- A small notice on a motor's connector box, explaining the plugged inspection holes.
- Seat: the box's painted side, flat and smooth, 58 mm along the motor and 25 mm high between the body's ledge and the rounded top edge.
- Nothing else mates with it, and no holes may be made in the box, which is sealed.
- Wiped down and splashed with coolant; warm, up to about 108 °C at worst.
- Volume: 1,500 a year.

Since the box may not be drilled, the notice is self-adhesive. Polyester film takes coolant and warmth better than paper, and at 0.2 thick it lies close to the paint, with little edge to catch a cloth.

The size is 42 × 23.5, which uses nearly the full height and leaves room at both ends for placing by hand. Corners of R2.5 peel less readily than square ones.

A steel-rule die cuts the outline. It is cheap enough for this volume and cuts all four round corners in one stroke. How well the adhesive holds at 108 °C is still to be tested.

The model, in build123d:

```python
"""Label."""

from build123d import *

LABEL = (42, 23.5)
LABEL_R = 2.5
LABEL_THICK = 0.2

with BuildPart() as label:
    with BuildSketch():
        RectangleRounded(*LABEL, LABEL_R)
    extrude(amount=LABEL_THICK)

result = label.part
```
